Needed: 1,000,000 frames a year to carry a relay coil's flux from core to armature and hold the magnet down. x is from the middle, y forward, z up from the blade tips.

- Core: tail 5.0, axis z 23.8, shoulder at y -10.6.
- Armature: rocks on an edge at y 5.3, z 33.7; neck 13.2 wide, 1.2 thick. It mustn't slip sideways.
- Return spring: loop 2.8 inside, behind y -7.0 at z 37.0, pulling 2.9 N forward.
- Base: seat at z 12.0, 6.3 wide, y -12.15 to -3.15, rear corner R2.25. M2.5 screw from below at y -6.3, reaching z 15. Pockets at x ±5.6 to 8.05, floor z 10.4, front wall y -10.6; z 13.0 between.
- Bobbin keys: x ±6.4 to 7.6, z 19.8, 2.3 high.
- Lamp holder: clips over 13.4 width, barbs at z 32.15.
- Cover: inside x ±9.37 at z 33.7.

The frame must conduct flux and locate six neighbours, so I make it in one piece: DC01 steel, 1.5 thick, stamped, annealed for its magnetic properties and nickel plated.

A rear plate takes the core. The top leg runs forward to the hinge edge, and a tab bends forward at the bottom onto the base. The leg is 13.4 x 1.5 = 20 mm².

The spring's hook is lanced out of that leg, which saves a part but leaves 17 mm² beside its window. Its head measures 2.6 across the corners and passes the 2.8 loop; the neck is 1.5 wide.

Ears reach 1.0 past the hinge edge and leave the armature's neck 0.1 each side. A collar drawn 1.0 high gives the screw 2.5 of thread. Two feet enter the base's pockets and square the plate against their front walls. Side notches 2.6 high take the bobbin's keys.

The part in CadQuery (millimetres):

```python
"""Yoke."""

from math import radians
import cadquery as cq

STEP_Z = 13.0
SCREW_Y = -6.3
SCREW_D = 2.5
COLLAR_H = 1.0
YOKE_T, YOKE_R, YOKE_Y, YOKE_TOP, HINGE_Y = 1.5, 0.75, -12.1, 33.7, 5.3
BEND = YOKE_R + YOKE_T
BEND_FLAT = radians(90) * (YOKE_R + 0.38 * YOKE_T)
PLATE_X, PLATE_TOP, LEG_X, EAR_X, EAR_Y, EAR_L = 7.3, 29.4, 6.7, 8.5, 2.2, 1.0
NOTCH_X, NOTCH_Z, NOTCH_H = 6.1, 19.8, 2.6
FOOT_X0, FOOT_X1, FOOT_Z, ARCH_Z = 5.75, 7.9, 10.7, 14.8
TAB_W, TAB_Z = 6.2, 12.0
TAB_END = SCREW_Y + TAB_W / 2
HOOK_Y, HOOK_W, HOOK_NECK, HOOK_UP = -5.5, 2.1, 1.5, 3.3  # the return spring's hook; the spring's loop drops over its head
LANCE_Y, SPRING_Z = HOOK_Y - BEND, YOKE_TOP + HOOK_UP
CORE_Z = 23.8
TAIL_D = 5.0


def mirrored(half):
    """The corners of a whole outline from those of its right half."""
    return half + [(-u, v, r) for u, v, r in reversed(half)]


def outline(corners):
    """A face from corners (u, v, radius)."""
    points = [(u, v) for u, v, _ in corners]
    face = cq.Sketch().polygon(points + points[:1])
    for u, v, r in corners:
        if r:
            face = face.reset().vertices(cq.selectors.NearestToPointSelector((u, v, 0))).fillet(r)
    return face.reset()


def level(z):
    return cq.Workplane("XY", origin=(0, 0, z))


def across(y):
    """The upright plane at y, with x and z as its axes; it faces the rear."""
    return cq.Workplane("XZ", origin=(0, y, 0))


def hook_half(z, r):
    """A hook for the spring, with its neck at z. Corners are (x, z, radius)."""
    return [(HOOK_W / 2, z - 1.1, r), (HOOK_NECK / 2, z - 0.4, r), (HOOK_NECK / 2, z + 0.4, r), (HOOK_W / 2, z + 0.7, r), (HOOK_W / 2, z + 1.7, r)]


PLATE_HALF = [
    (TAB_W / 2, TAB_Z + BEND, 0), (TAB_W / 2, ARCH_Z, 0.5), (FOOT_X0, ARCH_Z, 1.4),
    (FOOT_X0, FOOT_Z, 0.3), (FOOT_X1, FOOT_Z, 0.3), (FOOT_X1, STEP_Z - 0.7, 0.4), (PLATE_X, STEP_Z, 0.4),
    (PLATE_X, NOTCH_Z - NOTCH_H / 2 - 0.4, 0.4), (NOTCH_X, NOTCH_Z - NOTCH_H / 2, 0.4),
    (NOTCH_X, NOTCH_Z + NOTCH_H / 2, 0.4), (PLATE_X, NOTCH_Z + NOTCH_H / 2 + 0.4, 0.4),
    (PLATE_X, PLATE_TOP, 0.5), (LEG_X, PLATE_TOP + 0.8, 0.5), (LEG_X, YOKE_TOP - BEND, 0),
]
HOOK_HALF = [(HOOK_W / 2, YOKE_TOP + YOKE_R, 0), *hook_half(SPRING_Z, 0)]
LEG_HALF = [
    (LEG_X, YOKE_Y + BEND, 0), (LEG_X, EAR_Y - 0.6, 0.5), (EAR_X, EAR_Y, 0.5),
    (EAR_X, HINGE_Y + EAR_L, 0.6), (LEG_X, HINGE_Y + EAR_L, 0.3), (LEG_X, HINGE_Y, 0),
]
TAB_HALF = [(TAB_W / 2, YOKE_Y + BEND, 0), (TAB_W / 2, TAB_END, 1.5)]
LANCE_HALF = [(HOOK_W / 2, LANCE_Y, 0), *hook_half(LANCE_Y + BEND_FLAT + HOOK_UP - YOKE_R, 0)]

plate = (
    across(YOKE_Y).placeSketch(outline(mirrored(PLATE_HALF))).extrude(-YOKE_T)
    .cut(across(YOKE_Y).center(0, CORE_Z).circle(TAIL_D / 2).extrude(-YOKE_T))
)
leg = (
    level(YOKE_TOP).placeSketch(outline(mirrored(LEG_HALF))).extrude(-YOKE_T)
    .cut(level(YOKE_TOP).placeSketch(outline(mirrored(LANCE_HALF))).extrude(-YOKE_T))
)
screw = level(TAB_Z).center(0, SCREW_Y)
tab = (
    level(TAB_Z).placeSketch(outline(mirrored(TAB_HALF))).extrude(YOKE_T)
    # collar, tapped for the base screw
    .union(screw.circle((SCREW_D + YOKE_T) / 2).extrude(YOKE_T + COLLAR_H, combine=False))
    .cut(screw.circle(SCREW_D / 2).extrude(YOKE_T + COLLAR_H, combine=False))
)
hook = across(HOOK_Y).placeSketch(outline(mirrored(HOOK_HALF))).extrude(YOKE_T)

yoke = plate.union(leg).union(tab).union(hook)
for (y, z), quarter, width in [  # the three bends
    ((YOKE_Y + BEND, YOKE_TOP - BEND), 90, 2 * LEG_X),
    ((YOKE_Y + BEND, TAB_Z + BEND), 180, TAB_W),
    ((LANCE_Y, YOKE_TOP + YOKE_R), 270, HOOK_W),
]:
    bend = (
        cq.Workplane("YZ").circle(BEND).circle(YOKE_R).extrude(width / 2, both=True)
        .intersect(cq.Workplane("YZ").rect(BEND, BEND, centered=False).extrude(width / 2, both=True))
        .rotate((0, 0, 0), (1, 0, 0), quarter)
        .translate((0, y, z))
    )
    yoke = yoke.union(bend)

result = yoke
```
